Design the shaft of a direct-drive propeller motor. The magnets sit in a bell that turns round the outside, and the propeller's hub is screwed to that bell, so drive torque doesn't pass through the shaft. It locates the turning parts and keeps them from lifting off. Four a machine, 1,200 a year.

Heights are from the motor's mounting face. Lower bearing, 12 mm bore: -2 to 6. Upper bearing, 12 mm bore: 44 to 50. A loose spacer sleeve fills the gap between their inner rings. The aluminium bell has a 15 mm bore from 55 to 63. The hub stands on the bell at 63 and is centred by its 18 mm bore. A retaining disc, 16 mm across with a 5.5 mm hole, must clamp against the lower bearing from below.

Thrust is up to 165 N upward at 3,700 rpm. The motor is open to spray and fertiliser.

Everything depends on the seats running true to each other, so both bearing seats and the bell's seat are turned in one chucking, on a centre. The head is faced in a second. Stainless 303 resists the spray and cuts freely.

From below, a 12 mm length passes both bearings and steps up at 50 mm, where the shoulder rests on the upper inner ring. Above it the shaft is 15.04 mm, a press fit in the bell. An 18 mm head lies on top of the bell. Thrust pulls the bell up against this head, so it doesn't rely on the press fit, and the same head centres the hub.

The lower end stops 0.6 mm inside the bearing. An M5 screw in its end therefore pulls the retaining disc onto the inner ring and clamps the stack up to the shoulder. Round that thread 93 mm² of steel is left, so 165 N gives under 2 MPa. The bearings set the diameter, not strength.

CAD program (build123d, mm):

```python
"""Motor shaft. Pressed through the bell; its head carries the thrust and centres the hub."""

from math import radians, tan
from build123d import *

PITCH = {3: 0.5, 4: 0.7, 5: 0.8, 6: 1, 8: 1.25}
SHAFT_D, SHAFT_NECK_D, SHAFT_HEAD_D = 12, 15, 18
UPPER_BEARING = (12, 24, 6)
LOWER_Z = -2
UPPER_Z = 44
BOSS_TOP = 63
CUT = Mode.SUBTRACT
X = Vector(1, 0, 0)
Z = Vector(0, 0, 1)


def turn(profile, axis=Axis.Z, mode=Mode.ADD):
    """Revolves a profile of (radius, place along the axis)."""
    across = Z if axis.direction == X else X
    revolve(Face(Wire.make_polygon([axis.position + across * r + axis.direction * s for r, s in profile])), axis, mode=mode)


def tapped(at, along, size, depth):
    """A blind thread, with the tap drill three pitches deeper."""
    core, plane = (size - PITCH[size]) / 2, Plane(at, z_dir=along)
    end = depth + 3 * PITCH[size]
    profile = [(0, 0), (size / 2, 0), (size / 2, depth), (core, depth), (core, end), (0, end + core * tan(radians(31)))]
    revolve(Face(Wire.make_polygon([plane.from_local_coords((r, 0, s)) for r, s in profile])), Axis(at, along), mode=CUT)


UPPER_TOP = UPPER_Z + UPPER_BEARING[2]
SHAFT_END, SHAFT_THREAD = LOWER_Z + 0.6, 12
SHAFT = [(SHAFT_D / 2 - 0.5, SHAFT_END), (SHAFT_D / 2, SHAFT_END + 0.8), (SHAFT_D / 2, UPPER_TOP), (SHAFT_NECK_D / 2 - 0.3, UPPER_TOP), (SHAFT_NECK_D / 2 + 0.02, UPPER_TOP + 1),
         (SHAFT_NECK_D / 2 + 0.02, BOSS_TOP), (SHAFT_HEAD_D / 2 - 0.02, BOSS_TOP), (SHAFT_HEAD_D / 2 - 0.02, BOSS_TOP + 2.5), (SHAFT_HEAD_D / 2 - 0.52, BOSS_TOP + 3)]

with BuildPart() as part:
    turn([(0, SHAFT_END), *SHAFT, (0, BOSS_TOP + 3)])
    tapped((0, 0, SHAFT_END), Z, 5, SHAFT_THREAD)

result = part.part
```
